An aluminium piston, 62 mm across, slides in a honed 63 H8 aluminium bore at 100 mm/s, and two of these parts keep the metals apart. Each lies in a groove round the piston, 6.2 mm wide with a floor 59.94 mm in diameter. A fixed key runs along the bore and reaches in to 26.85 mm from the axis, through a way in the piston up to 12 mm wide. The key's side force puts up to 390 N on the more heavily loaded of the two. Grease is present but can't be relied on. 800 a year are needed, and each must go on without taking the piston apart.

The band must slide nearly dry, hold the piston off the bore and leave the key free. Bronze-filled PTFE strip does so. The load is light: 390 / (6 × 62.9) = 1 MPa, where the strip bears 15.

It is cut from sheet 1.5 mm thick and rolled warm over a mandrel, so it keeps its curve and needs no mould. On the 59.94 mm floor it measures 62.94 mm outside. That leaves 0.06 to 0.11 mm of play in the H8 bore, while the piston itself keeps 0.5 mm all round. This holds for sheet of exactly 1.5 mm: its thickness counts twice, so 0.03 mm too much takes up all the play in the smallest bore. The sheet must therefore be ordered to 1.5 mm +0/−0.05. On a floor true to size the play then stays between 0.06 and 0.21 mm, and the piston at least 0.42 mm off the bore.

The band is 6 mm wide, 0.2 mm less than its groove, so it lies flat without being pinched. It is open over 24°, about 12.5 mm at its inner face, which clears the 12 mm way at its widest. The same opening lets it spring over the piston.

The part in FreeCAD (millimetres):

```python
"""Guide band."""

import FreeCAD as App
import Part
from FreeCAD import Vector

BAND_W = 6
BAND_T = 1.5
BAND_SEAT_D = 59.94
BAND_GAP = 24

seat_d = BAND_SEAT_D
thickness = BAND_T
width = BAND_W

origin = Vector(0, 0, 0)
axis = Vector(0, 0, 1)

outside = Part.makeCylinder(seat_d / 2 + thickness, width, origin, axis, 360 - BAND_GAP)
bore = Part.makeCylinder(seat_d / 2, width, origin, axis)

ring = outside.cut(bore)
ring.rotate(origin, axis, 90 + BAND_GAP / 2)

result = ring
Part.show(result)
```
